Two small hardened gears in a robot wrist spin on standing 10 mm pins, in oil. Their end faces need something to run against.

The first gear is 20.5 mm long and sits between two aluminium faces 21.7 mm apart, and needs the part at each end. Its teeth have a root circle of 22.4 mm, and its needle bearings are 14 mm outside. The second gear is 10.4 mm long and sits between a circlip, 13.2 mm outside, and a steel shoulder 11.1 mm away; it needs one, on the circlip's side.

Each gear should keep 0.1 to 0.3 mm of end play. The teeth are straight, so side load is slight. One size for all three places, please: 4,500 a year.

Both gaps lead to the same thickness. The first leaves 21.7 - 20.5 = 1.2 mm for two washers and play; the second leaves 11.1 - 10.4 = 0.7 mm for one. At 0.5 mm each, both gears keep 0.2 mm of end play.

The washer is cut by laser from hard spring strip. The strip brings the thickness and the hardness with it, so there is nothing to grind to size or heat treat. The laser's burr must come off both faces, though, or it scores the aluminium and takes up end play. The washer keeps the turning steel off the soft aluminium. On the second gear it also carries the push inward to the circlip, which at 13.2 mm is smaller than the 14 mm bearing and would miss the gear's solid face.

The bore is 10.2 mm, loose on the 10 mm pin. The outside is 22 mm: it reaches well past the 14 mm bearing onto the gear's solid face, but stays inside the 22.4 mm root circle, so no tooth edge runs over its rim.

The part in build123d (millimetres):

```python
"""Thrust washer."""

import math
from build123d import *

EDGE = 0.5  # largest lead-in on an edge; this washer's edges are square
THRUST_WASHER = (10.2, 22, 0.5)


def polygon(corners, plane=Plane.XZ):
    """A polygon through (u, v) or (u, v, corner radius)."""
    with BuildSketch(plane) as sketch:
        with BuildLine():
            Polyline(*[corner[:2] for corner in corners], close=True)
        make_face()
        for u, v, *radius in corners:
            if radius:
                fillet(sketch.vertices().sort_by_distance((u, v, 0))[0], radius[0])
    return sketch.sketch


def contour(steps, way=1):
    """Points (radius, level) along a stepped shaft (way 1) or bore (way -1), with a lead-in on each standing edge."""
    level, *steps = steps
    radii = [None] + [step[0] / 2 for step in steps] + [None]
    points = []
    for k, (d, end, *own) in enumerate(steps):
        rises = [1 if other is None else way * (d / 2 - other) for other in (radii[k], radii[k + 2])]
        low, high = [min(*own, EDGE, rise / 2, (end - level) / 2) if rise > 0.2 else 0 for rise in rises]
        points += [(d / 2 - way * low, level), (d / 2, level + low), (d / 2, end - high), (d / 2 - way * high, end)]
        level = end
    return [p for p, q in zip(points, points[1:] + [(0, math.inf)]) if math.dist(p, q) > 1e-6]


def half_section(outside, inside=None):
    """The closed half section of a turned piece. A bore that stops short of the far end is blind, with a square floor."""
    skin = outside if isinstance(outside, list) else contour(outside)
    if inside is None:
        return skin + [(0, skin[-1][1]), (0, skin[0][1])]
    bore = contour(inside, -1)
    if bore[-1][1] < skin[-1][1]:
        bore[-2:] = [(inside[-1][0] / 2, bore[-1][1]), (0, bore[-1][1]), (0, skin[-1][1])]
    return skin + bore[::-1]


def turned(outside, inside=None):
    return polygon(half_section(outside, inside))


def plain_ring(bore, outside, width, edge=0.0):
    with BuildPart() as ring:
        revolve(turned((0, (outside, width, edge)), (0, (bore, width, edge))), Axis.Z)
    return ring.part


result = plain_ring(*THRUST_WASHER)
```
